- Keeps two opposite vanes of an air motor out against the bore at starting, together with one coil spring.
- It slides in a reamed 3.5 mm hole through the rotor, 18 mm long and centred on the rotor's axis.
- One end bears on a notch floor in one vane, the spring on the notch floor opposite. Each floor moves between 15.5 and 22.5 mm from the axis. The two stay 37.45 to 38.0 mm apart.
- Spring: 3.2 mm outside, 2.5 mm inside, 8.5 mm free, 1.3 N/mm. It should push with 3 to 4 N, stay centred, and never enter the hole.
- One 7 mm stroke each turn, up to 3,000 rpm, in oily air.
- Two per motor, 2,000 a year.

The length follows from the spring. A body of 32 mm leaves it 5.45 to 6.0 mm, so it is pressed by 2.5 to 3.05 mm and gives 3.3 to 4.0 N.

The same length keeps the spring out of the hole. With the vane at the pin's foot fully out, the pin's shoulder is 32 − 22.5 = 9.5 mm from the axis, 0.5 mm beyond the hole's mouth.

A spigot, 2.3 mm in diameter and 3 mm long, centres the spring. It stays at least 2.4 mm from the vane. Its tip is chamfered 0.3 mm so that the spring goes on easily.

The body is 3.47 mm, for 0.03 mm of play. It slides thousands of times a minute, so I use O1 drill rod, turned, hardened to 56 HRC and ground centreless.

The model, in FreeCAD:

```python
"""Push pin. Slides through the rotor: its foot, at z = 0, bears on one vane, and the spring on its spigot on the vane opposite"""

import FreeCAD as App
import Part
from FreeCAD import Vector

LEAD_IN = 0.3                           # chamfer on the spigot's tip
PUSH_HOLE = 3.5
PUSH_PLAY = 0.03
PUSH_L, PUSH_SPIGOT = 32, (2.3, 3)      # so long that the spring on its spigot never enters the hole

spigot_d, spigot_l = PUSH_SPIGOT
pin = Part.makeCylinder((PUSH_HOLE - PUSH_PLAY) / 2, PUSH_L)
spigot = Part.makeCylinder(spigot_d / 2, spigot_l, Vector(0, 0, PUSH_L))
pin = pin.fuse(spigot).removeSplitter()
tip = [e for e in pin.Edges if abs(e.CenterOfMass.z - (PUSH_L + spigot_l)) < 1e-4]
pin = pin.makeChamfer(LEAD_IN, tip)

result = pin
Part.show(result)
```
